Please design the plate that closes the top of a steel pier and takes the end of a granite beam. The pier is a 160 mm square tube with 10 mm walls, part of a welded frame. The beam is 160 mm wide, is ground flat underneath, and runs centrally over the pier.

Two M12 screws come down through the beam, 45 mm either side of the pier's centre along the beam. Their ends reach 18 mm below its underside. Nobody can get a spanner inside the pier. Two beams rest on four of these plates, and all four tops must end up in one plane, or the stone rocks or is strained when it is bolted down. 480 a year.

With no access from below, the plate itself has to be the nut. I make it 18 mm thick in S235, so the M12 threads use the full reach of the screws, one and a half diameters. Both holes open into the hollow of the pier, which also lets the closed tube breathe during welding.

The outline is 170 mm square with 20 mm corners, laser-cut from 20 mm plate, which leaves 2 mm to face off down to the finished 18 mm. It overlaps the tube by 5 mm on each side for a fillet weld and supports the full width of the beam.

Welding will tilt each plate a little. So the caps go on first, the frame is stress-relieved, and then all four tops are faced in one setting and tapped. The top stays free of paint, since a coat would spoil the plane.

The model, in build123d:

```python
"""Pier cap."""

from build123d import *

UP = (0, 0, 1)
RIGHT = (1, 0, 0)
BACK = (0, 1, 0)


def span(middle, size):
    return middle - size / 2, middle + size / 2


PIER_CAP = (170, 18)
PIER_BOLTS = 90


def facing(point, way):
    """A place at the point whose z axis points that way; x stays x where it can."""
    return Location(Plane(origin=point, x_dir=BACK if abs(way[0]) > 0.9 else RIGHT, z_dir=way))


def across(way, at=0):
    """The sketch plane square to "x" (y, z), "y" (x, z) or "z" (x, y), with the way in which it is extruded."""
    return {"x": (Plane.YZ.offset(at), RIGHT), "y": (Plane.XZ.offset(-at), BACK), "z": (Plane.XY.offset(at), UP)}[way]


def outline(corners):
    """A sketch through corners (u, v) or (u, v, radius)."""
    with BuildSketch(mode=Mode.PRIVATE) as sketch:
        with BuildLine():
            Polyline(*[c[:2] for c in corners], close=True)
        make_face()
        for u, v, radius in [c for c in corners if len(c) > 2 and c[2]]:
            fillet(sketch.vertices().sort_by_distance((u, v, 0))[0], radius)
    return sketch.sketch


def rounded(us, vs, radius=0):
    return [(us[0], vs[0], radius), (us[1], vs[0], radius), (us[1], vs[1], radius), (us[0], vs[1], radius)]


def prism(axis, limits, corners, mode=Mode.ADD):
    """Extrudes an outline along "x", "y" or "z" between two limits."""
    plane, way = across(axis, min(limits))
    extrude(plane * outline(corners), amount=abs(limits[1] - limits[0]), dir=way, mode=mode)


def drill(points, way, d, depth):
    """Holes into the face that looks that way."""
    with Locations(*[facing(p, way) for p in points]):
        Cylinder(d / 2, depth, align=(Align.CENTER, Align.CENTER, Align.MAX), mode=Mode.SUBTRACT)


size, thickness = PIER_CAP
with BuildPart() as cap:
    prism("z", (-thickness, 0), rounded(span(0, size), span(0, size), 20))
    drill([(0, y, 0) for y in span(0, PIER_BOLTS)], UP, 12, thickness)

result = cap.part
```
